- Links a motor's crank to the thumb of a rover's gripping hand.
- Two 6 mm pins with parallel axes, 189.6 mm apart. The rod turns on both; clips hold it on, and the pins are cut to suit its thickness.
- The crank's radius is 22 mm. With the hand open, the rod's line passes 13.2 mm from the crank's axis, and there a 12.9 mm shaft crosses the rod's plane.
- Motor torque at the crank: 2.5 N m, 3.4 at peak. Closing the thumb pushes the rod.
- Moves slowly, through about 100 degrees of crank, in sand and dust.
- Play at the pins shows at the thumb's tip.
- Two a year.

The rod is pushed, so buckling sizes it. The force is greatest with the hand open, where the lever is shortest: 3.4 / 0.0132 = 257 N.

A flat strip 9 wide and 3 thick has 20.3 mm⁴ across its thin way, and buckles at π² × 70,000 × 20.3 / 189.6² = 390 N. That is 1.5 times the load. At 2 mm it would go at 115 N.

The width has a limit too. The crossing shaft leaves 13.2 - 6.45 = 6.75 mm beside the rod's centreline; half of 9 is 4.5, so 2.2 mm stays free.

A flat outline is laser work, in 5052 sheet. Round the pins it widens to 12 mm eyes, which leaves 3 mm of metal, blended in with an 8 mm radius. The eyes are reamed in a jig, since a laser-cut hole would be too rough a bearing and would add play at the thumb. On 6 × 3 mm the pins press with 14 MPa.

CAD program (build123d, mm):

```python
"""Push rod."""

from collections import namedtuple
from math import acos, cos, radians, sin, tan
from build123d import *

PIN = 6
THUMB_MOTOR = (75, 8)
THUMB_PIVOT = (216, -116)
CRANK = 22
CRANK_ANGLE = 185
LEVER_ANGLE = 95
PUSH_T = 3
X, Y, Z = Vector(1, 0, 0), Vector(0, 1, 0), Vector(0, 0, 1)


def at(x=0, y=0, z=0, way=Z, side=None):
    """A place whose z points along way."""
    return Location(Plane((x, y, z), x_dir=side or (Y if abs(way.X) > 0.99 else X - way * way.X), z_dir=way))


def polar(r, angle, centre=(0, 0)):
    return centre[0] + r * cos(radians(angle)), centre[1] + r * sin(radians(angle))


def chain(corners):
    """Lines and arcs (start, middle or None, end) round corners: (a, b), (a, b, radius) or (a, b, -chamfer)."""
    turns = []
    for before, corner, after in zip(corners[-1:] + corners[:-1], corners, corners[1:] + corners[:1]):
        p, size = Vector(*corner[:2]), corner[2] if len(corner) > 2 else 0
        u, v = (Vector(*before[:2]) - p).normalized(), (Vector(*after[:2]) - p).normalized()
        half = acos(u.dot(v)) / 2
        back = size / tan(half) if size > 0 else -size
        turns.append((p + u * back, p + (u + v).normalized() * (size / sin(half) - size) if size > 0 else None, p + v * back))
    joined = [s for a, b in zip(turns, turns[1:] + turns[:1]) for s in (a, (a[2], None, b[0]))]
    return [s for s in joined if (s[2] - s[0]).length > 1e-6]


def bounded(segments):
    edges = [Edge.make_line(a, b) if middle is None else Edge.make_three_point_arc(a, middle, b) for a, middle, b in segments]
    face = Face(Wire(edges))
    return face if face.normal_at().Z > 0 else -face


def outline(*corners):
    return bounded(chain(list(corners)))


def halved(section):
    """A turned section is listed as (diameter, z, radius or -chamfer)."""
    return [(d / 2, *rest) for d, *rest in section]


def oblong(x0, y0, x1, y1, radius=0):
    return outline((x0, y0, radius), (x1, y0, radius), (x1, y1, radius), (x0, y1, radius))


def disc(d, x=0, y=0):
    return Face(Wire.make_circle(d / 2, Plane((x, y, 0))))


def blended(faces, radius, hollow=True):
    """The union of faces with its inside corners rounded, or else its outside ones."""
    face = faces[0].fuse(*faces[1:]).clean().faces()[0]
    sharp = []
    for corner in face.vertices():
        p = Vector(corner)
        u, v = [e % 0 if (e @ 0 - p).length < 1e-5 else -(e % 1) for e in face.edges() if min((e @ 0 - p).length, (e @ 1 - p).length) < 1e-5]
        if u.dot(v) > -0.999 and face.is_inside(p + (u + v).normalized() * 0.1) != hollow:
            sharp.append(corner)
    return face.fillet_2d(radius, sharp)


def slab(face, z0, z1, mode=Mode.ADD, plane=Plane.XY):
    """Extrudes a sketch between two heights over a plane."""
    extrude(plane.offset(z0) * face, z1 - z0, dir=plane.z_dir, mode=mode)


Bore = namedtuple("Bore", "kind place d depth through mouth")
hole_table = []


def sink(kind, places, d, depth, through, mouth, section):
    hole_table.extend(Bore(kind, place, d, depth, through, mouth) for place in places)
    tool = Solid.revolve(Plane.XZ * outline(*halved([(0, 0), *section, (0, section[-1][1])][: len(section) + 1 + (section[-1][0] > 0)])), 360, Axis.Z)
    add([place * tool for place in places], mode=Mode.SUBTRACT)


def reamed(places, d, depth, through=True):
    end = [] if through else [(d - 0.2, -depth), (d - 0.2, -depth - 0.6), (0, -depth - 0.6 - 0.3 * (d - 0.2))]
    sink("ream", places, d, depth, through, d + 0.6, [(d + 0.6, 0), (d, -0.3), (d, -depth), *end])


CRANK_TIP, LEVER_TIP = polar(CRANK, CRANK_ANGLE, THUMB_MOTOR), polar(CRANK, LEVER_ANGLE, THUMB_PIVOT)
PUSH = Vector(*LEVER_TIP) - Vector(*CRANK_TIP)
PUSH_L = PUSH.length

with BuildPart() as p:
    slab(blended([oblong(0, -4.5, PUSH_L, 4.5), disc(12), disc(12, PUSH_L)], 8), 0, PUSH_T)
    reamed([at(x, 0, PUSH_T) for x in (0, PUSH_L)], PIN, PUSH_T)

result = p.part
```
